Inside an inverter, a capacitor's two screw terminals are live at about 480 V. This guard keeps fingers off them when someone reaches up from the wiring space below. 20,000 a year are needed.
- Capacitor on an upright wall: case 57 mm wide, 35 mm high, standing 38 mm off the wall.
- Its two feet, 2 mm thick, sit on M4 studs 36 mm to each side of the centre. The studs project 10 mm from the wall.
- The terminals are on the front, 16 mm to each side. Their screw heads reach 46 mm from the wall.
- The leads leave upward and are connected before the guard goes on.
- A 12 mm test finger from below or from the sides must not reach a terminal.
- Room: 60 mm from the wall. A 7 mm hexagon pillar stands 48 mm to the right of the centre and 4 mm below it.
- Up to 60 °C; must not feed a fire.

The hood is a strip bent over the capacitor like a bridge, with a lip that closes its lower side. The upper side stays open, so the hood slips on after the leads are connected. It stands on the capacitor's own feet and shares their studs, so the wall needs no further holes.

Its legs are 58 mm apart inside, 0.5 mm clear of the case on each side. The roof's underside is 54.5 mm from the wall, over 8 mm in front of the screw heads, and its outside at 55.5 mm keeps within the room. The lip is 50 mm long and overlaps the case's front edge by 3 mm. At the two lower corners, gaps of about 5 mm remain between lip and legs, too small for a 12 mm finger.

Clear polycarbonate of 1 mm insulates, is flame-retardant and leaves the connections visible. The flat shape is cut on a steel-rule die and bent hot over a form, which avoids a mould for so simple a part.

The part in build123d (millimetres):

```python
"""Capacitor hood. Goes on the capacitor's feet once its leads are screwed down, and is open at the top.

Drawn about the capacitor's centre: y points up and z away from the wall; z = 0 is the front of the feet, 2 mm from the wall.
"""

from build123d import *

WIDE = {3: 4, 4: 5, 5: 6}  # clearance holes across bends and in long patterns
TANK, TANK_CASE, TANK_FOOT = (122, 160), (57, 35, 38), 2  # the capacitor's centre in the inverter, its case and the thickness of its feet
TANK_STUDS, TANK_TERMINALS = ([(TANK[0] + s * pitch / 2, TANK[1]) for s in (-1, 1)] for pitch in (72, 32))
HOOD_T, HOOD_W, HOOD_H, HOOD_LIP, HOOD_LIP_L = 1, 30, 55, 20, 50  # the finger guard over its terminals


def about(origin, places):
    return [(place[0] - origin[0], place[1] - origin[1]) for place in places]


def folded(plane, line, thickness):
    """The section of a sheet whose middle follows the line, bent with an inside radius of one thickness."""
    with BuildSketch(plane) as section:
        with BuildLine():
            FilletPolyline(*line, radius=1.5 * thickness)
        trace(line_width=thickness)
    return section.sketch


HOOD_X, HOOD_LIP_Y = TANK_CASE[0] / 2 + HOOD_T, -TANK_CASE[1] / 2 - HOOD_T
HOOD_HALF = [(HOOD_X + 13, HOOD_T / 2), (HOOD_X, HOOD_T / 2), (HOOD_X, HOOD_H - TANK_FOOT)]
HOOD_LINE = [(-x, z) for x, z in HOOD_HALF] + HOOD_HALF[::-1]

roof = HOOD_HALF[2][1]
with BuildPart() as hood:
    extrude(folded(Plane.XZ, HOOD_LINE, HOOD_T), amount=HOOD_W / 2, both=True)
    extrude(folded(Plane.YZ, [(0, roof), (HOOD_LIP_Y, roof), (HOOD_LIP_Y, roof - HOOD_LIP)], HOOD_T), amount=HOOD_LIP_L / 2, both=True)
    with Locations(*about(TANK, TANK_STUDS)):
        Hole(WIDE[4] / 2)

result = hood.part
```
